- Drives the toothed belt that pulls a printer's carriage from side to side.
- Motor, measured from its mounting face: a knurled 3.175 mm shaft that ends at 13 mm, and a fixed boss 13 mm across that ends at 4.5 mm.
- Belt: round-tooth, 2 mm pitch, 6 mm wide, its middle 8.5 mm from the motor's face. The run that pulls the carriage lies 5.1 mm from the shaft's axis, measured to the belt's pitch line.
- At the far end the belt runs on an idler with a rim on each side, 6.6 mm apart.
- Belt force: 5 N running and 10 N at peak, reversing on every line of print. Belt speed: 500 mm/s.
- Indoors, up to 45 °C, no lubrication.
- 3,000 a year.

The belt's line fixes the tooth count: 16 teeth of 2 mm give a pitch radius of 16 x 2 / 2π = 5.09 mm. The peak torque is then 10 x 5.09 = 51 N·mm, and the speed about 940 rpm. Moulded acetal carries that dry, and it gives the teeth their form without cutting.

The toothed part is 7 mm long for the 6 mm belt. A 1 mm flange of 12.4 mm diameter closes the free end and stands 0.7 mm above the belt's back. There is no flange at the motor's end, so teeth and bore come out of the mould in one straight pull; the idler's two rims keep the belt in line.

The bore is 3.13 mm, a press fit of 0.045 mm on the knurled shaft over 7.7 mm. About 2.5 mm of acetal remains between the bore and the tooth grooves, enough to hold the press fit.

The part in CadQuery (millimetres):

```python
"""Motor pulley. z = 0 is its end toward the motor, 5 mm from the motor's mounting face; z runs toward the shaft's free end."""

import math
import cadquery as cq

PULLEY_TEETH = 16
PULLEY_OD = 9.68


def polar(r, degrees):
    return r * math.cos(math.radians(degrees)), r * math.sin(math.radians(degrees))


def pulley_teeth():
    """GT2 grooves."""
    r = PULLEY_OD / 2
    pitch = 360 / PULLEY_TEETH
    profile = cq.Workplane("XY").moveTo(*polar(r, -7.7))
    for a in (pitch * k for k in range(PULLEY_TEETH)):
        profile = profile.threePointArc(polar(r - 0.75, a), polar(r, a + 7.7))
        profile = profile.threePointArc(polar(r, a + pitch / 2), polar(r, a + pitch - 7.7))
    return profile.close()


pulley = (
    pulley_teeth().extrude(7)
    .union(cq.Workplane("XY").workplane(offset=7).circle(12.4 / 2).extrude(1))
    .cut(cq.Workplane("XY").circle(3.13 / 2).extrude(8))
)

result = pulley
```
